In our camera drone a light circuit board, 20 × 33.5 × 0.8 mm and under 3 g, lies over a flat plastic roof. Something has to hold it there and keep its soldered underside off the plastic, with no more than 0.8 mm between the two.

From the middle of the board's front edge, x to the right and y to the rear: two 1.4 mm locating pegs stand at (−8.0, 10.5) and (−4.0, 31.4). Soldered wire joints lie at x 8.7, y 1.2 to 4.6, and an antenna joint at (8.1, 32.0). Keep clear of all of these. The pegs take sideways loads. The fastening sees only the board's weight, vibration from the rotors and the pull of thin wires. The operator has a few seconds for it. 200,000 a year.

Screws would need bosses and room on the board for a load of 0.03 N. A double-sided foam tape holds the board and spaces it in one movement, and its softness takes up small unevenness under the board.

I make it 0.5 mm thick, inside the 0.8 mm allowed. The piece is 13 × 22 mm, which gives 286 mm² of adhesive. It is centred across the board and runs from 7 to 29 mm behind the front edge. That keeps it 0.8 mm from the nearer peg and more than 2 mm behind the wire joints, so no solder lifts it.

It is a plain rectangle cut on a steel-rule die, with corners of 1 mm radius that are less likely to peel when the liner comes off. The pegs locate the board, so the tape itself can be placed by eye, but it must not stray more than 0.8 mm toward the nearer peg, or its edge rides up on it.

The model, in build123d:

```python
"""Video board tape. The origin is the middle of its lower face, 18 mm behind the middle of the board's front edge; x is to the right, y to the rear, z up toward the board."""

from build123d import *

TAPE_T = 0.5


def polygon(points):
    return Face(Wire.make_polygon([(x, y, 0) for x, y in points]))


def oblong(xs, ys):
    (x0, x1), (y0, y1) = sorted(xs), sorted(ys)
    return [(x0, y0), (x1, y0), (x1, y1), (x0, y1)]


def about(centre, size):
    return (centre - size / 2, centre + size / 2)


def rounded(size, radius, at=(0, 0), z=0):
    face = polygon(oblong(about(at[0], size[0]), about(at[1], size[1])))
    return face.fillet_2d(radius, face.vertices()).moved(Pos(0, 0, z))


size = (13, 22)
radius = 1
thickness = TAPE_T

with BuildPart() as cut:
    extrude(rounded(size, radius), thickness, dir=(0, 0, 1))

result = cut.part
```
